Fixed electrode of a condenser capsule. Two identical plates are joined back to back.

- Datum: front face. A film is held 0.04 mm in front of it by a foil spacer and a clamp ring, Ø34 outside and Ø26 inside, with twelve M1.6 screws on a 15 mm radius, the first at 15°.
- Two M1.6 screws, at 0° and 180° on the same radius, join the plates across a 0.04 mm slit. One enters from each side.
- A centre screw, M1.6, must not touch the plate. Its insulating nut, Ø4.08 × 3 mm, is pressed in from behind and must stay below the back face.
- A holder grips the rim with M1.6 screws at 240° and 300°.
- Air behind the film must be damped, and sound from the rear must reach it late, through both plates.
- The plate is held at 53 V.
- 40,000 a year.

A gap of 0.04 mm asks for a flat, stiff, conducting disc that drills cleanly: brass, Ø34 × 4 mm. It is turned, drilled and tapped, and both faces are lapped last, since a burr could bridge the gap.

Sixty-eight Ø1.1 holes lie on a 2.4 mm grid. Half go through and pass sound; the other half stop at 2 mm and damp the film. The grid sits half a pitch off centre, so in two plates laid back to back each through hole meets solid metal. Sound must then travel along the slit, which delays it.

For the joining screws, one hole is clear and the opposite one tapped, so the same plate serves both sides.

The nut's Ø4 bore is 3.2 mm deep. It leaves a 0.8 mm skin in front, with a Ø2.4 hole that keeps the centre screw 0.4 mm from live metal.

The model, in CadQuery:

```python
"""Backplate. Built up from its back face at z = 0; the front face, the brief's datum, is at z = 4."""

from math import hypot
import cadquery as cq

M16 = 1.6
M16_CLEAR = 1.8
CAPSULE_D = 34
SCREW_CIRCLE_R = 15
CLAMP_SCREWS = 12
PLATE_T = 4
VENT_D, VENT_PITCH, VENT_FIELD, VENT_BLIND = 1.1, 2.4, (3.5, 11.5), 2
BUSH_D = 4
BUSH_SEAT = 3.2
CENTRE_HOLE = 2.4
RIM_SCREW_ANGLES, RIM_SCREW_DEPTH = (240, 300), 3.2
TIE_HOLES = [(SCREW_CIRCLE_R, 0), (-SCREW_CIRCLE_R, 0)]  # the screws that join the halves
VENTS = [((i + 0.5) * VENT_PITCH, j * VENT_PITCH, (i + j) % 2) for i in range(-5, 5) for j in range(-5, 6)
         if VENT_FIELD[0] < hypot(i + 0.5, j) * VENT_PITCH < VENT_FIELD[1]]

part = (
    cq.Workplane("XY")
    .circle(CAPSULE_D / 2)
    .circle(CENTRE_HOLE / 2)
    .extrude(PLATE_T)
    .faces(">Z").workplane()
    .polarArray(SCREW_CIRCLE_R, 180 / CLAMP_SCREWS, 360, CLAMP_SCREWS)
    .hole(M16)
    .pushPoints([TIE_HOLES[1]])
    .hole(M16)
    .pushPoints([TIE_HOLES[0]])
    .hole(M16_CLEAR)
    .pushPoints([(x, y) for x, y, through in VENTS if through])
    .hole(VENT_D)
    .pushPoints([(x, y) for x, y, through in VENTS if not through])
    .hole(VENT_D, VENT_BLIND)
)

bush_seat = cq.Workplane("XY").circle(BUSH_D / 2).extrude(BUSH_SEAT)
part = part.cut(bush_seat)

rim_screw = (
    cq.Workplane("YZ", origin=(CAPSULE_D / 2, 0, PLATE_T / 2))
    .circle(M16 / 2)
    .extrude(-RIM_SCREW_DEPTH)
)
for angle in RIM_SCREW_ANGLES:
    part = part.cut(rim_screw.rotate((0, 0, 0), (0, 0, 1), angle))

result = part
```
